This body carries a panning camera along two rails. Datum: pan axis and underside, x along the travel.

- Rollers below: two on M4 screws at (±32, -36), two on an adjustable bar 6 mm thick, let in flush between y 29.5 and 49.5.
- Upper spindle bearing: 24 x 5 mm, lower face 9.7 mm up, with a 0.6 mm spring washer above it pressing with 60 N.
- Gear: 54.6 mm across, 1.5 to 5.5 mm up; its 15-tooth pinion is 30 mm out at 9 degrees.
- A cup with the lower bearing and motor closes the underside, on M2.5 screws at (±18.5, ±25.5).
- Pan disc: 59 mm across, underside 16.5 mm up.
- Disc lock: a 15 mm wide slide from the -y side, 13 mm up.
- Accessories: one 1/4-20 UNC thread in the -y side.
- Drive: a belt along the travel, whose jaw hangs below on M2.5 screws at (-39.75, 19.7) and (-25.25, 19.7).
- Power: two wipers that run on strips in the rails. Their holders, 10 x 5 mm, reach 8.8 mm up into the body at (35, ±47.5), each held by an M3 set screw from the side; their two leads enter the cup at (26, -19.5).
- Bubble level: 13 mm across and 5 mm high, in the top at (-33.5, -42).
- At the end of travel a 20 mm knob has its axis at x 69.5.

The camera weighs 3 kg, up to 75 mm off the axis. 1,500 a year.

The bearing seat, gear room and roller threads must agree closely, so I mill them in one block of 6061 and anodise it. The body is 16 mm high at most, which just clears the disc.

From below, a 56 mm recess 6.5 mm deep takes the gear, with a 10 mm one for the pinion. Above it the bearing's bore is 24.01 mm. It stops 0.7 mm under the top and leaves a lip with a 22 mm opening. The lip holds the spring washer: 60 N round its edge is only about 1 MPa in shear.

The roller bar's pocket is 0.6 mm larger than the bar all round, so the bar can be adjusted. Holes of 3 mm in the side let a key reach its set screws.

In plan the body is 106 mm wide and runs to an arrow-shaped nose at x 57, which stops 2.5 mm short of the knob. The lock's channel lies in the top, with a narrower slot below whose ends stop its stroke. The accessory thread is 8 mm deep. A bubble level has its own pocket.

The part in CadQuery (millimetres):

```python
"""Carriage body. The pan axis is at x = y = 0; heights are from the floor under the slider, so the underside is at z = 41."""

from math import cos, pi, radians, sin
import cadquery as cq

UNC_3_8, UNC_1_4 = 9.525, 6.35  # 3/8-16 UNC for head and tripod, 1/4-20 UNC for accessories
STI_3_8 = 11.6
STI_1_4 = 8
PITCH = {2: 0.4, 2.5: 0.45, 3: 0.5, 4: 0.7, 6: 1, UNC_1_4: 25.4 / 20, STI_1_4: 25.4 / 20, UNC_3_8: 25.4 / 16, STI_3_8: 25.4 / 16}
CORE = {2: 1.6, 2.5: 2.05, 3: 2.5, 4: 3.3, 6: 5, UNC_1_4: 5.1, STI_1_4: 6.7, UNC_3_8: 8, STI_3_8: 9.9}
CLEAR = {2: 2.4, 2.5: 2.9, 3: 3.4, 4: 4.5}
BODY_THREAD = 7
ROLLER_THREAD = 7.1
CHANNEL_Y = 47.5
ROLLER_X = 32
ROLLER_Y = 36
TOP_BEARING = (15, 24, 5, 17.9)
TOP_BORE = TOP_BEARING[1] + 0.01
TIP_ROOM = (5.6, 1)  # over the far rollers' screws
BAR_T = 6
BAR_PLAY = 0.6
PUSH_X = 15
UPPER_BAR_Y, LOWER_BAR_Y = (29.5, 49.5), (22, 40.5)
BELT_PITCH = 3
PULLEY_TEETH = 24
WHEEL_Y = 13.5
PITCH_R = PULLEY_TEETH * BELT_PITCH / 2 / pi
BELT_Y = WHEEL_Y + PITCH_R
JAW_BOLT = (7.25, -5.3)
UPPER_JAW_X = -32.5
MODULE = 0.4
PINION_TEETH = 15
GEAR_W = 4
BODY_X, BODY_Y, BODY_R, BODY_Z0, BODY_EDGE, DECK_Z, FIELD_Z = 43, 53, 5, 41, 53, 55, 57
NOSE, ARROW_X, RING_R, FAR_TAIL, NEAR_TAIL = (57, 7), 25.5, 35.5, (-45, -22, 25), (-32, -16, -30)
LEVEL = (-33.5, -42)
LEVEL_D = 13
LEVEL_Z = 51
SIDE_Z, ACCESSORY_X, ACCESSORY_DEPTH, PIN_SPAN, SPARE_X = 47.5, -18.5, 8, 7.5, 30.5
CONTACT_X = 35
HOLDER = (10, 5, 10.5)
HOLDER_Z = 39.3
DUCT_X = 40
DUCT_W = 3.4
DUCT_H = 3
UPPER_BOLTS, UPPER_SEAT_D, UPPER_SEAT_Z = [(x, y) for x in (-22, 22) for y in (33.5, 45.5)], 5.6, 55.5
UPPER_TAB = (21, 9, 38.5, 56.8)  # length, width, y, top
LOCK_W = 15
LOCK_Y1 = -30
LOCK_Z0 = 54
LOCK_STROKE = 3.5
KEEL_W, KEEL_Y0, KEEL_Y1, KEEL_Z, ROD_Z, ROD_D, ROD_L = 9, -48, -40, 47, 50.2, 3, 20
KEEL_FLOOR, ROD_DEPTH, ROD_MOUTH = KEEL_Z - 0.4, ROD_L + 3, 5
DETENT = (4.5, -33)
DETENT_Z = 44
BALL_D = 3
TOP_BEARING_Z = 50.7
PAN_TEETH = 135
PAN_GEAR_Z = 42.5
PAN_ANGLE = 9
PAN_MOTOR_AT = tuple(MODULE * (PINION_TEETH + PAN_TEETH) / 2 * f(radians(PAN_ANGLE)) for f in (cos, sin))
GEAR_ROOM_D, GEAR_ROOM_Z, PINION_ROOM_D = MODULE * PAN_TEETH + 2, PAN_GEAR_Z + GEAR_W + 1, 10
WAVE_WASHER = (23.6, 20.6, 0.6)  # preloads both bearings: outside, bore, fitted height
WASHER_Z = TOP_BEARING_Z + TOP_BEARING[2]
CUP_WIRES = (26, -19.5)
CUP_BOLTS = [(x, y) for x in (-18.5, 18.5) for y in (-25.5, 25.5)]


def level(z):
    return cq.Workplane("XY", origin=(0, 0, z))


def side(y):
    """A workplane across the carriage, with x along X and y along Z."""
    return cq.Workplane("XZ", origin=(0, y, 0))


def span(x0, x1, y0, y1, z0, z1, r):
    """A block between limits, with round upright edges."""
    block = cq.Workplane("XY", origin=(x0, y0, z0)).box(x1 - x0, y1 - y0, z1 - z0, centered=False)
    return block.edges("|Z").fillet(r)


def holes(plane, points, d, depth):
    return plane.pushPoints(points).circle(d / 2).extrude(depth)


def tapped(plane, points, d, depth):
    """Blind threads; their core holes go two pitches deeper."""
    return holes(plane, points, d, depth).union(holes(plane, points, CORE[d], depth + 2 * PITCH[d]))


JAW_BOLTS = [(UPPER_JAW_X + s * JAW_BOLT[0], BELT_Y + JAW_BOLT[1]) for s in (-1, 1)]
NEAR_ROLLERS = [(x, -ROLLER_Y) for x in (-ROLLER_X, ROLLER_X)]
FAR_ROLLERS = [(x, ROLLER_Y) for x in (-ROLLER_X, ROLLER_X)]
HOLDER_TOP = HOLDER_Z + HOLDER[2]

bevel = FIELD_Z - BODY_EDGE

# where the arrow's flanks leave the body's sides
flank_y = NOSE[1] + (NOSE[0] - BODY_X) * (BODY_Y - NOSE[1]) / (NOSE[0] - ARROW_X)
body = (
    level(BODY_Z0)
    .polyline([
        (-BODY_X, -BODY_Y), (BODY_X, -BODY_Y), (BODY_X, -flank_y), (NOSE[0], -NOSE[1]),
        NOSE, (BODY_X, flank_y), (BODY_X, BODY_Y), (-BODY_X, BODY_Y),
    ])
    .close()
    .extrude(FIELD_Z - BODY_Z0)
)
body = body.edges("|Z").filter(lambda e: abs(e.Center().y) < BODY_Y - 1).fillet(8)
body = body.edges("|Z").filter(lambda e: abs(e.Center().y) > BODY_Y - 1).fillet(BODY_R)
body = body.faces(">Z").edges().chamfer(bevel)

# The raised arrow, at the foot of the body's bevel.
field = (
    level(BODY_Z0)
    .polyline([
        (ARROW_X, -BODY_Y), (NOSE[0], -NOSE[1]), NOSE, (ARROW_X, BODY_Y),
        (FAR_TAIL[0], BODY_Y), FAR_TAIL[1:], NEAR_TAIL[1:], (NEAR_TAIL[0], -BODY_Y),
    ])
    .close()
    .extrude(FIELD_Z - BODY_Z0)
    .union(level(BODY_Z0).circle(RING_R).extrude(FIELD_Z - BODY_Z0))
)
field = field.edges("|Z").filter(lambda e: e.Center().x > NOSE[0] - 1).fillet(8)
field = field.edges("|Z").filter(lambda e: e.Center().x < 0 and abs(e.Center().y) < BODY_Y - 1).fillet(2)
field = field.faces(">Z").edges().chamfer(bevel)

# the deck lies lower than the arrow
deck = level(BODY_Z0).box(2 * NOSE[0] + 10, 2 * BODY_Y + 10, DECK_Z - BODY_Z0, centered=(True, True, False))
body = body.intersect(deck.union(field))

# room for the gears, and the bearing's seat
under = level(BODY_Z0)
body = (
    body.cut(holes(under, [(0, 0)], GEAR_ROOM_D + 0.05, GEAR_ROOM_Z - BODY_Z0))
    .cut(holes(under, [PAN_MOTOR_AT], PINION_ROOM_D, GEAR_ROOM_Z - BODY_Z0))
    .cut(holes(under, [(0, 0)], TOP_BORE, WASHER_Z + WAVE_WASHER[2] - BODY_Z0))
    .cut(holes(under, [(0, 0)], TOP_BEARING[1] - 2, FIELD_Z - BODY_Z0))
)

# room for the upper bar and its tab
reach = ROLLER_X + 4.5 + BAR_PLAY
waist = 26 + BAR_PLAY
bar_y0, bar_y1, bar_y2 = UPPER_BAR_Y[0] - BAR_PLAY, LOWER_BAR_Y[1] + BAR_PLAY, UPPER_BAR_Y[1] + BAR_PLAY
bar = (
    level(BODY_Z0)
    .polyline([
        (-reach, bar_y0), (reach, bar_y0), (reach, bar_y1), (waist, bar_y1),
        (waist, bar_y2), (-waist, bar_y2), (-waist, bar_y1), (-reach, bar_y1),
    ])
    .close()
    .extrude(BAR_T)
    .edges("|Z")
    .fillet(3.5)
)
tab_x, tab_y = (UPPER_TAB[0] + BAR_PLAY) / 2, UPPER_TAB[1] / 2 + BAR_PLAY
tab = span(-tab_x, tab_x, UPPER_TAB[2] - tab_y, UPPER_TAB[2] + tab_y, BODY_Z0, FIELD_Z, 1.5 + BAR_PLAY)
body = body.cut(bar).cut(tab).cut(holes(level(BODY_Z0 + BAR_T), FAR_ROLLERS, *TIP_ROOM))

# duct for the two power leads
body = body.cut(
    level(BODY_Z0).center(DUCT_X, 0).slot2D(2 * CHANNEL_Y + DUCT_W, DUCT_W, 90).extrude(DUCT_H)
).cut(
    level(BODY_Z0)
    .center((DUCT_X + CUP_WIRES[0]) / 2, CUP_WIRES[1])
    .slot2D(DUCT_X - CUP_WIRES[0] + DUCT_W, DUCT_W)
    .extrude(DUCT_H)
)

# pockets of the wipers' holders
pocket_x, pocket_y = (HOLDER[0] + DUCT_W + 0.2) / 2, (HOLDER[1] + 0.1) / 2
for y in (-CHANNEL_Y, CHANNEL_Y):
    body = body.cut(
        span(CONTACT_X - pocket_x, CONTACT_X + pocket_x, y - pocket_y, y + pocket_y, BODY_Z0, HOLDER_TOP, DUCT_W / 2)
    )

body = body.cut(tapped(under, NEAR_ROLLERS, 4, ROLLER_THREAD))
body = body.cut(tapped(under, CUP_BOLTS + JAW_BOLTS, 2.5, BODY_THREAD))

# channel of the pan lock
body = body.cut(
    span(-LOCK_W / 2 - 0.1, LOCK_W / 2 + 0.1, -BODY_Y - 5, LOCK_Y1 + LOCK_STROKE + 2.5, LOCK_Z0, FIELD_Z, 2)
)
# the keel's ends stop the lock
body = body.cut(
    span(-KEEL_W / 2 - 1, KEEL_W / 2 + 1, KEEL_Y0, KEEL_Y1 + LOCK_STROKE, KEEL_FLOOR, LOCK_Z0, 1.8)
)
body = body.cut(holes(level(LOCK_Z0), [DETENT], BALL_D + 0.1, DETENT_Z - LOCK_Z0))

# bolts of the upper bar, and the level
body = (
    body.copyWorkplane(level(FIELD_Z))
    .pushPoints(UPPER_BOLTS)
    .cboreHole(CLEAR[3], UPPER_SEAT_D, FIELD_Z - UPPER_SEAT_Z, FIELD_Z - BODY_Z0)
    .pushPoints([LEVEL])
    .hole(LEVEL_D + 0.1, FIELD_Z - LEVEL_Z)
)

# near side: rod, accessory thread with its pins, spare hole, contact screw
body = (
    body.copyWorkplane(side(-BODY_Y))
    .pushPoints([(0, ROD_Z)])
    .cskHole(ROD_D - 0.02, ROD_MOUTH, 90, ROD_DEPTH)
    .pushPoints([(ACCESSORY_X, SIDE_Z)])
    .cboreHole(CORE[UNC_1_4], UNC_1_4, ACCESSORY_DEPTH, ACCESSORY_DEPTH + 2 * PITCH[UNC_1_4])
    .pushPoints([(ACCESSORY_X - PIN_SPAN, SIDE_Z), (ACCESSORY_X + PIN_SPAN, SIDE_Z)])
    .hole(3, 3)
    .pushPoints([(SPARE_X, SIDE_Z)])
    .hole(2.5, 1.5)
    .pushPoints([(CONTACT_X, SIDE_Z)])
    .hole(3, BODY_Y - CHANNEL_Y)
)

# far side: contact screw, and holes for the key of the bar's set screws
body = body.cut(holes(side(BODY_Y), [(CONTACT_X, SIDE_Z)], 3, BODY_Y - CHANNEL_Y))
push_screws = [(x, BODY_Z0 + BAR_T / 2) for x in (-PUSH_X, PUSH_X)]
body = body.cut(holes(side(BODY_Y), push_screws, 3, BODY_Y - UPPER_BAR_Y[1]))

result = body
```
